A front lift picks up category 1 implements by their two lower pins. This piece sits at the end of each lift arm and catches one pin. Datum: the centre of the caught pin; "behind" is toward the vehicle.

- The pin is 22 thick and drops in from above.
- The arm ends as an upright plate, 15 thick, from 22 below to 58 above the datum, and stops 84 behind it. It has two holes for M14 at 152 and 107 behind, 18 above. This piece lies against its outer face.
- A spring latch must bar the way out. Its barrel is 58 long and 22 high, its bolt 13 thick with 28 of travel, 69 above the datum.
- If the implement tilts, one side takes it all: 6.4 kN downward.
- Used outdoors and knocked when coupling; 50 a year.

The latch settles the thickness: its bolt needs a 14 hole inside the plate, and 20 leaves a wall of 3 on each side. The two M14 bolts ask for less. The load acts 129.5 ahead of the middle between them, and they are 45 apart. The front one takes 6.4 × 129.5 / 45 + 3.2 = 21.6 kN. In 20 mm plate that is 21,600 / (14 × 20) = 77 MPa of bearing pressure. Bending at the same hole is about 25 MPa. At half the thickness both would double, to 154 and 50 MPa, which S355 still bears.

So it is one laser-cut S355 plate, 20 thick, bolted on so that a worn hook can be changed. The throat is 24 wide for the 22 pin. Behind it a horn rises to 128 and leans forward, which guides the pin in. The front lip is lower, at 68, so the lift can pass under the pin and come up.

The latch's barrel is welded on the level top edge, 58 above the pin. Its bolt runs through a 14 hole drilled in the horn and crosses the throat.

CAD program (CadQuery, mm):

```python
"""Hook. x points forward and y up; the datum, the caught pin's centre, lies at (HOOK_X, HOOK_Z), and the plate runs from z = 0 to HOOK_T."""

import cadquery as cq

HOOK_T = 20
HOOK_X, HOOK_Z, HOOK_BOLTS = 1337, 400, [(1185, 418), (1230, 418)]
LATCH_Z = 469

HOOK = [(1150, 392, 10), (1200, 368, 40), (HOOK_X - 48, 366, 10), (HOOK_X - 30, HOOK_Z - 60, 36), (HOOK_X + 40, HOOK_Z - 60, 46), (HOOK_X + 58, HOOK_Z + 5, 60),
        (HOOK_X + 44, HOOK_Z + 68, 7), (HOOK_X + 24, HOOK_Z + 68, 7), (HOOK_X + 12, HOOK_Z + 30), (HOOK_X + 12, HOOK_Z - 12, 11.5), (HOOK_X - 12, HOOK_Z - 12, 11.5),
        (HOOK_X - 12, HOOK_Z + 55), (HOOK_X + 2, HOOK_Z + 128, 6), (HOOK_X - 14, HOOK_Z + 128, 6), (HOOK_X - 34, 458), (1150, 458, 10)]  # the throat takes a category 1 pin of 22


def make_hook():
    hook = cq.Workplane("XY").polyline([p[:2] for p in HOOK]).close().extrude(HOOK_T)
    for x, y, radius in (p for p in HOOK if len(p) > 2):
        hook = hook.edges(cq.selectors.NearestToPointSelector((x, y, HOOK_T / 2))).fillet(radius)

    bolts = cq.Workplane("XY").pushPoints(HOOK_BOLTS).circle(15 / 2).extrude(HOOK_T)
    latch = cq.Workplane("YZ", origin=(HOOK_X - 36, LATCH_Z, HOOK_T / 2)).circle(14 / 2).extrude(32)
    return hook.cut(bolts).cut(latch)  # the latch bolt passes through and closes the throat


result = make_hook()
```
